In a palletizing robot this link ties a fixed horn to a swinging crank, 745 mm apart between pin centres, and so keeps the crank's angle constant; one goes into each of 300 robots a year. Measured from the link's middle plane, the horn's face lies 17 mm to one side and the crank's face 17 mm to the other, and from each end a pressed-in pin with a 22 mm seat and a 27 x 4 mm head points toward its own neighbour. The crank's arm closes to about 40 degrees from the line between the pins on one side, partly in the link's own plane, and a crash presses the link together with up to 7.8 kN along that line.

A straight bar would be lightest, but the crank's arm closes in on one side near the pin. The bar therefore bends away from it and runs 38 mm off the pin line over its middle. That turns the 7.8 kN into a bending moment of 7.8 x 38 = 296 N m.

The bar is 36 mm deep and 22 mm thick, with a 4 mm groove in each face, which takes out metal near the middle, where bending needs it least. Bending and compression together give about 90 MPa, low for ductile iron, and the bar would buckle sideways only at over 40 kN. The bent, grooved shape comes straight from a sand mould, where a bar cut from plate would need both grooves milled.

The eyes are 30 mm wide, which leaves 2 mm to each neighbour. Each pin's head is sunk 4 mm, flush with the eye. Both seats are reamed from one side in one set-up, so the pins stand parallel.

CAD program (FreeCAD, mm):

```python
"""Rear link."""

import math
import FreeCAD as App
import Part
from FreeCAD import Vector

LOWER_ARM = 745
DRAFT = 1.2
LEAD = 0.5  # lead-in at seats
EYE_R = 20
EYE_WIDTH = 30
LINK_WIDTH = 22
GROOVE = 4
REAR_LINK_DEPTH = 36
REAR_LINK_BOW = 38
REAR_LINK_KNEE = 90
PIN_SEAT, PIN_HEAD = 22, (27, 4)


def outline(circles, inset=0.0, z=0.0):
    """Arcs and tangents, anticlockwise round circles (x, y, r); a negative r is a hollow of the outline."""
    circles = [(Vector(x, y, z), r - inset) for x, y, r in circles]
    pairs = list(zip(circles, circles[1:] + circles[:1]))
    normals = [math.atan2((b - a).y, (b - a).x) - math.acos((ra - rb) / (b - a).Length) for (a, ra), (b, rb) in pairs]
    edges = []
    for ((a, ra), (b, rb)), first, second in zip(pairs, normals, normals[1:] + normals[:1]):
        sweep = (second - first) % math.tau if rb > 0 else -((first - second) % math.tau)
        start, middle, end = (Vector(math.cos(first + f * sweep), math.sin(first + f * sweep), 0) for f in (0, 0.5, 1))
        edges += [Part.LineSegment(a + start * ra, b + start * rb).toShape(),
                  Part.Arc(b + start * rb, b + middle * rb, b + end * rb).toShape()]
    return Part.Wire(edges)


def rounded(points, radius=5.0):
    """The circles that round a polygon's corners; a third number is that corner's own radius."""
    if sum(a[0] * b[1] - b[0] * a[1] for a, b in zip(points, points[1:] + points[:1])) < 0:
        points = points[::-1]
    circles = []
    for before, corner, after in zip(points[-1:] + points[:-1], points, points[1:] + points[:1]):
        here, r = Vector(corner[0], corner[1], 0), corner[2] if len(corner) > 2 else radius
        back = (Vector(before[0], before[1], 0) - here).normalize()
        on = (Vector(after[0], after[1], 0) - here).normalize()
        centre = here + (back + on).normalize() * (r / math.sin(math.acos(back.dot(on)) / 2))
        circles.append((centre.x, centre.y, math.copysign(r, on.cross(back).z)))
    return circles


def prism(circles, start, end, draft=DRAFT, edge=0.0):
    """The outline drawn from one level to another, narrowing by the draft, with its far edge rounded."""
    inset = abs(end - start) * math.tan(math.radians(draft))
    solid = Part.makeLoft([outline(circles, 0, start), outline(circles, inset, end)], True, True)
    if edge:
        solid = solid.makeFillet(edge, [e for e in solid.Edges if abs(e.CenterOfMass.z - end) < 1e-3])
    return solid


def parted(circles, low, parting, high, edge=0.0):
    """The outline with draft both ways from the mould's parting."""
    return prism(circles, parting, low, DRAFT, edge).fuse(prism(circles, parting, high, DRAFT, edge)).removeSplitter()


def link_casting(length, bar, groove, eye):
    link = parted(bar, -LINK_WIDTH / 2, 0, LINK_WIDTH / 2, 2)
    for side in (-1, 1):
        link = link.cut(prism(groove, side * (LINK_WIDTH / 2 + 1), side * (LINK_WIDTH / 2 - GROOVE), 15, 2))
    for x in (0, length):
        link = link.fuse(parted([(x + dx, y, r) for dx, y, r in eye], -EYE_WIDTH / 2, 0, EYE_WIDTH / 2))
    return link.removeSplitter()


def bowed(half, start):
    slope = REAR_LINK_BOW / REAR_LINK_KNEE
    upright, shift = half * math.hypot(1, slope), half * math.tan(math.atan(slope) / 2)
    sides = [[(start, start * slope + s * upright), (REAR_LINK_KNEE - s * shift, REAR_LINK_BOW + s * half, 20)] for s in (-1, 1)]
    sides = [side + [(LOWER_ARM - x, *rest) for x, *rest in side[::-1]] for side in sides]
    return rounded(sides[0] + sides[1][::-1], 4)


def rear_link_casting():
    eye = [(0, 0, EYE_R), (-5, 3 - EYE_R, 3), (5, 3 - EYE_R, 3)]  # a narrow flat for the vises
    return link_casting(LOWER_ARM, bowed(REAR_LINK_DEPTH / 2, 2), bowed(REAR_LINK_DEPTH / 2 - 5, 26), eye)


def link_machining(length, at_crank):
    """The two pins point opposite ways, each with its head sunk in the eye; the one at the crank points to +Z."""
    half, cuts = EYE_WIDTH / 2, []
    floor = half - PIN_HEAD[1]
    for out, x in ((1, length - at_crank), (-1, at_crank)):
        way = Vector(0, 0, out)
        # pin head
        cuts.append(Part.makeCylinder((PIN_HEAD[0] + 0.5) / 2, PIN_HEAD[1] + 1, Vector(x, 0, out * floor), way))
        # pin lead-in
        cuts.append(Part.makeCone(PIN_SEAT / 2, PIN_SEAT / 2 + LEAD, LEAD, Vector(x, 0, out * (floor - LEAD)), way))
    # pin seats
    cuts += [Part.makeCylinder(PIN_SEAT / 2, EYE_WIDTH + 4, Vector(x, 0, -half - 2)) for x in (0, length)]
    return cuts


link = rear_link_casting()
for tool in link_machining(LOWER_ARM, LOWER_ARM):
    link = link.cut(tool)

result = link.removeSplitter()
Part.show(result)
```
